Eight a year. An open cage protects a hydraulic power unit, and this is its corner upright.

The post is welded onto a 4.76 mm steel tray, right above a 101.6 mm square tube to which the tray is welded, and carries the corner of a roof frame, made of rails 63.5 mm wide and high under a 6.35 mm plate. From tray to rail is 673.2 mm. The posts stand 606.5 mm apart one way and 2,196.5 mm the other, centre to centre. Between one pair, flat bars for the valves, 9.5 mm thick and flush with the posts' outer faces, are welded to the posts' facing sides.

Roof, rails and people on top may weigh 400 kg in all. A crane load that swings against the roof is taken as 2 kN sideways. Apart from the valve bars, all four sides must stay open for access, so no diagonals are possible.

Without diagonals the posts must resist the sideways push by bending, in either direction. Square tube is equally stiff both ways, and the valve bars can be sawn square to meet it. Flush with its outer face, they end against its rounded corner, of 9.5 mm radius: the groove there is filled with weld, and a fillet behind the bar holds on the flat.

I take 63.5 mm tube of S235 with a 4.76 mm wall. It is as wide as the rails, so the faces line up and the weld runs round the joint.

The vertical load is about 1 kN a post and does not count. For the push I assume the worst: one post takes all 2 kN, held only at its foot. The push lands on the roof plate, 673 + 67 = 740 mm above the tray. Then 2,000 × 740 / 18,650 mm³ = 79 MPa, about a third of the yield strength.

The post is sawn square to 673.2 mm and needs no holes.

The part in CadQuery (millimetres):

```python
"""Cage post."""

import cadquery as cq

PLATE_3_16 = 4.76
PLATE_1_4 = 6.35
CAGE_TUBE = 63.5
CAGE_WALL = 4.76
ROOF_TOP = 1014
ROOF_T = PLATE_1_4
BEARER = 101.6
BEARER_Z = 63
TRAY_Z = BEARER_Z + 2 * BEARER
TRAY_T = PLATE_3_16
CAGE_FLOOR, RAIL_Z = TRAY_Z + TRAY_T, ROOF_TOP - ROOF_T - CAGE_TUBE
w = CAGE_TUBE
h = CAGE_TUBE
wall = CAGE_WALL
length = RAIL_Z - CAGE_FLOOR

bore = (
    cq.Workplane("XY")
    .rect(w - 2 * wall, h - 2 * wall)
    .extrude(length)
    .edges("|Z")
    .fillet(wall)
)

result = (
    cq.Workplane("XY")
    .rect(w, h)
    .extrude(length)
    .edges("|Z")
    .fillet(2 * wall)
    .cut(bore)
)
```
